Dust, oil mist and splashes must stay out of a robot base's connector box, to IP54, where a 4 mm steel panel of 256 × 138 mm with 10 mm corners is screwed over a window of 220 × 108 mm, also with 10 mm corners and with a 1 mm chamfer round its edge at the iron face. This part seals between the panel and the milled iron face. Eight M5 screws pass through the joint, at (±119, ±61), (−50, ±61) and (34, ±61) mm from the window's centre, up to 85 mm apart along the long sides and 122 mm apart at the ends; the panel comes off for service and goes back on, and 400 boxes are built a year.

NBR stands oil mist and is cheap as sheet, here a soft closed-cell sponge. A flat frame, 3 mm thick, is cut on a steel-rule die, which costs little and gives every hole in one stroke.

The frame fills the whole joint: 18 mm wide at the ends and 15 mm along the sides. A narrow strip would leave the screws outside the seal, or need a groove milled in the iron. Here the 8 mm holes lie inside the rubber, with at least 3 mm left toward the window, 2 mm of it on flat iron beside the chamfer, so it also seals round each screw and hangs on the screws while the panel is put up.

The screws press it from 3 to 2 mm, which takes about 0.1 MPa. For solid rubber, 1 mm thick and squeezed to 0.85 mm, the panel is too weak. Solid NBR with a modulus of about 4 MPa needs at least 0.15 × 4 = 0.6 MPa, or 11 N on each millimetre of the 18 mm wide ends. Over the 122 mm between screws, this bows an 18 mm strip of 4 mm steel by 0.3 mm even if it is held fast at both, twice the squeeze; and at one end an opening in the panel leaves hardly more than such a strip. The middle of the ends would be barely pressed. The sponge loads the same strip with only 1.8 N per millimetre and bows it 0.05 mm, or 0.26 mm if it can tilt at the screws, so at least 0.7 mm of the 1 mm squeeze is left there.

Each screw also has a steel spacer, 8 mm across and 2 mm long with a 5.5 mm bore, which sits in the sheet's hole and stops the panel: the sponge pushes back with some 140 N a screw, and a tightened M5 pulls with some thousands and would crush it. Through the 4 mm panel and the spacer, M5 × 12 screws reach 6 mm into the iron. Sponge takes a set in time, so a sheet that hardly stands proud of its spacers is replaced when the panel is off.

The part in build123d (millimetres):

```python
"""Panel gasket."""

import math
from typing import NamedTuple
from build123d import *

FOREARM_LENGTH = 660
GASKET = 3  # sponge, as cut; the spacers stop the panel at 2
SPACER_D = 8  # steel spacers, one on each screw
PIPE = 13.16  # ISO 7 R1/4
PITCH = {  # from M12 on, the threads of plugs, glands and connectors
    2: 0.4, 3: 0.5, 4: 0.7, 5: 0.8, 6: 1, 8: 1.25, 10: 1.5, 12: 1.5, PIPE: 1.337, 16: 1.5, 23: 1, 25: 1.5, 32: 1.5,
}
CLEARANCE = {2: 2.4, 3: 3.4, 4: 4.5, 5: 5.5, 6: 6.6, 8: 9, 10: 11, 16: 18}
COUNTERBORE = {2: 4.4, 3: 6.5, 4: 8, 5: 10, 6: 11, 8: 15, 10: 20, 16: 34}


def sin(a):
    return math.sin(math.radians(a))


def cos(a):
    return math.cos(math.radians(a))


def polar(r, a):
    return r * cos(a), r * sin(a)


def corners(a, b):
    return [(a, b), (-a, b), (-a, -b), (a, -b)]


class Holes(NamedTuple):
    """Like holes in one face. kind: tap (blind), tap through, clear (for a screw of that size), drill or ream."""

    face: Plane
    points: list
    kind: str
    size: float
    depth: float
    sunk: float = 0  # depth of the counterbore

    @property
    def drill(self):
        if self.kind.startswith("tap"):
            return round(20 * (self.size - PITCH[self.size])) / 20
        return CLEARANCE[self.size] if self.kind == "clear" else self.size

    @property
    def drilled(self):
        return self.depth + 3 * PITCH[self.size] if self.kind == "tap" else self.depth


BOX_WINDOW = (220, 108)
PANEL_SIZE, PANEL_THICK = (256, 138), 4
SOCKETS_X = 34
PANEL_POINTS = [*corners(119, 61), *[(x, y) for x in (-50, SOCKETS_X) for y in (61, -61)]]  # clear of the locking levers on the panel's connectors
DOOR_SIZE = (68, 106, 6)
DOOR_WINDOW = (48, 68, 6)
PANEL_TOP = Plane.XY.offset(PANEL_THICK)
PANEL_HOLES = Holes(PANEL_TOP, PANEL_POINTS, "clear", 5, PANEL_THICK)
DOOR_HOLES = Holes(PANEL_TOP, corners(20, 47), "clear", 4, PANEL_THICK)
HATCH_X, HATCH_RADII, HATCH_THICK = 90, (124, 213), 4
HATCH_WINDOW = (112, 140, 195)  # front edge, inner and outer radius
HATCH_POINTS = [  # on its outer edge, its inner edge and its ends
    *[polar(204, 19.5 * k) for k in range(-3, 4)], *[polar(132, 23 * k) for k in (-1.5, -0.5, 0.5, 1.5)], (101, 112), (101, -112),
]
HATCH_HOLES = Holes(Plane.XY.offset(HATCH_THICK), HATCH_POINTS, "clear", 5, HATCH_THICK)
JUNCTION_SIZE = (124, 88, 19)
JUNCTION_WALL = 11
LID_THICK, LID_POINTS = 4, [*corners(52.5, 34.5), (0, 38.5), (0, -38.5)]
LID_HOLES = Holes(Plane.XY.offset(LID_THICK), LID_POINTS, "clear", 4, LID_THICK)
HEAD_R = 56
HEAD_REAR = 450
HEAD_CORNER = 38
RIM = 11
SIDE_LIP = 4
SIDE_HEIGHT = 22
SIDE_SCREW_R = HEAD_R - RIM / 2
SIDE_POINTS = (
    [polar(SIDE_SCREW_R, a) for a in (-62, 0, 62)]
    + [(-88, s * SIDE_SCREW_R) for s in (1, -1)]
    + [
        (HEAD_REAR + HEAD_CORNER - FOREARM_LENGTH - (HEAD_CORNER - RIM / 2) * cos(45), s * (HEAD_R - HEAD_CORNER + (HEAD_CORNER - RIM / 2) * sin(45)))
        for s in (1, -1)
    ]
)
SIDE_HOLES = Holes(Plane.XY.offset(SIDE_HEIGHT), SIDE_POINTS, "clear", 4, SIDE_HEIGHT, SIDE_HEIGHT - SIDE_LIP)
DOWN = (Align.CENTER, Align.CENTER, Align.MAX)


def drill(*groups):
    for holes in groups:
        steps = [(COUNTERBORE[holes.size], holes.sunk)] if holes.sunk else []
        steps += [(holes.size, holes.depth)] * holes.kind.startswith("tap")
        steps += [(holes.drill, holes.drilled)] * (holes.kind != "tap through")
        for d, depth in steps:
            with Locations(holes.face), Locations(*holes.points):
                Cylinder(d / 2, depth, align=DOWN, mode=Mode.SUBTRACT)


def rounded(width, height, radius, plane=Plane.XY):
    with BuildSketch(plane) as outline:
        RectangleRounded(width, height, radius)
    return outline.sketch


def segment(front, inner, outer, corner):
    """The part of a ring where x is greater than front."""
    with BuildSketch() as outline:
        Circle(outer)
        Circle(inner, mode=Mode.SUBTRACT)
        split(bisect_by=Plane.YZ.offset(front))
        fillet([v for v in outline.vertices() if abs(v.X - front) < 0.01], corner)
    return outline.sketch


def hatch_outline():
    return segment(HATCH_X, *HATCH_RADII, 4)


def junction_window():
    length, width, corner = JUNCTION_SIZE
    return rounded(length - 2 * JUNCTION_WALL, width - 2 * JUNCTION_WALL, corner - JUNCTION_WALL)


def side_outline(inset=0):
    """The edge of another gasket: two rounded corners at one end, and a half circle about the origin at the other."""
    r, rear, corner = HEAD_R - inset, HEAD_REAR - FOREARM_LENGTH + inset, HEAD_CORNER - inset
    with BuildSketch() as outline:
        with BuildLine():
            FilletPolyline((0, r), (rear, r), (rear, -r), (0, -r), radius=corner)
            ThreePointArc((0, -r), (r, 0), (0, r))
        make_face()
    return outline.sketch


def gasket_outlines(name):
    """A gasket's edge, its window and the screw holes that it shares with its cover."""
    return {
        "panel": lambda: (rounded(*PANEL_SIZE, 10), rounded(*BOX_WINDOW, 10), PANEL_HOLES),
        "door": lambda: (rounded(*DOOR_SIZE), rounded(*DOOR_WINDOW), DOOR_HOLES),
        "hatch": lambda: (hatch_outline(), segment(*HATCH_WINDOW, 10), HATCH_HOLES),
        "side": lambda: (side_outline(), side_outline(RIM), SIDE_HOLES),
        "junction": lambda: (rounded(*JUNCTION_SIZE), junction_window(), LID_HOLES),
    }[name]()


name = "panel"

edge, window, holes = gasket_outlines(name)
with BuildPart() as sheet:
    extrude(edge, GASKET)
    extrude(window, GASKET, mode=Mode.SUBTRACT)
    drill(Holes(Plane.XY.offset(GASKET), holes.points, "drill", SPACER_D, GASKET))

result = sheet.part
```
